The vest that holds a patient in a walking exoskeleton has webbing at the lower back, looped round upright bars. Each bar stands in an opening of a metal frame.

Taken from the bar's axis:
- The opening is 116 mm long between its end walls and 21 mm wide, centred on the axis. Its floor is 11.5 mm behind. Seen from the front, its four corners are rounded to 3.2 mm.
- The end walls are 6 mm thick, each with a countersunk M4 hole on the axis.
- The webbing needs about 2 mm at each side of the bar and 3 mm behind it.
- One bar may have to take 500 N at mid-length.
- The webbing is drawn tight by hand and must not chafe.

Dry indoor use, wiped with disinfectant. Four to a machine, 200 a year.

Webbing that slides as it is tightened wants a round bar, so this is a turned piece. The opening sets its diameter: 21 less 2 mm at each side leaves 17, and that also gives 3 mm behind.

At that size strength is no concern. 500 N in the middle of 116 mm bends it with 14.5 N m; on 482 mm³ that is 30 MPa. Aluminium 6061 is enough, turns well and can be anodised should disinfectant mark it.

The bar is 115.9 mm long, so it drops into the opening and the end walls are not forced apart. Both ends are tapped M4 on the axis for a countersunk screw through each wall, of which 10 mm of thread engages. The screws go in with locking compound: webbing that slides round the bar tries to turn it, and that would slacken one screw or the other. A chamfer of 1.5 mm at each end keeps a sharp rim from the webbing's edge, and clears the opening's rounded corners, which a square end would foul.

The model, in CadQuery:

```python
"""Anchor bar."""

import cadquery as cq

PITCH = {3: 0.5, 4: 0.7, 5: 0.8, 6: 1, 8: 1.25}

ANCHOR_SIZE = (56, 128)
ANCHOR_SLOT, ANCHOR_BAR = (21, 116), 17
d, length = 4, 16  # countersunk screws, one into each end

half = ANCHOR_SLOT[1] / 2 - 0.05
end = ANCHOR_SIZE[1] / 2 - (length + 3.1 * PITCH[d])  # tapped 3 pitches past the tips

result = (
    cq.Workplane("XY")
    .circle(ANCHOR_BAR / 2)
    .extrude(half, both=True)
    .faces("<Z or >Z")
    .edges()
    .chamfer(1.5)
    .faces(">Z")
    .workplane()
    .hole(d, half - end)
    .faces("<Z")
    .workplane()
    .hole(d, half - end)
)
```
